- Sets the height of a gear on a vertical 12.7 mm shaft, above a ball bearing; 150 a year.
- Datum: the upper face of the bearing's inner ring. The ring is 17 outside diameter and stands 0.4 above the fixed outer ring.
- Gear: 5.5 thick, bore 16. Four countersunk screw heads, 6.7 across, lie in its under face on a 25.4 mm square.
- The mating pinion runs from 6.5 to 11.5 above the datum.
- A clamp hub sits directly on the gear, and its ears sweep over the pinion's teeth. They need 0.5 of air.
- It turns with the shaft and carries little more than the weight of gear and hub.

The length follows from the hub's ears. The pinion's top is at 11.5; add 0.5 of air and take off the 5.5 mm gear, and the spacer is 6.5 long. That also brings the gear level with the pinion's lower face, so the full tooth width meshes.

The lower end has a nose, 17 mm in diameter and 0.6 high, that touches only the inner ring. With the ring's own 0.4 the wide part stays 1 mm above the fixed ring and its seal.

Above the nose it widens to 25 mm to give the gear a broad seat round its 16 mm bore. The screw heads begin 14.6 mm from the axis, so a radius of 12.5 stays clear of them. The 13 mm bore slides freely over the shaft. It is a simple turned piece in 6061 bar, faced to length.

The part in build123d (millimetres):

```python
"""Gear spacer."""

from build123d import *

INNER_RING_D = 17
SPACER_D, SPACER_L, SPACER_NOSE, SPACER_BORE = 25, 6.5, 0.6, 13  # lifts the gear hub's ears 0.5 over the pinion
UP, DOWN = (Align.CENTER, Align.CENTER, Align.MIN), (Align.CENTER, Align.CENTER, Align.MAX)

with BuildPart() as spacer:
    with Locations((0, 0, SPACER_L)):
        Cylinder(SPACER_D / 2, SPACER_L - SPACER_NOSE, align=DOWN)
    Cylinder(INNER_RING_D / 2, SPACER_L, align=UP)  # the nose bears on the inner ring only
    Hole(SPACER_BORE / 2)

result = spacer.part
```
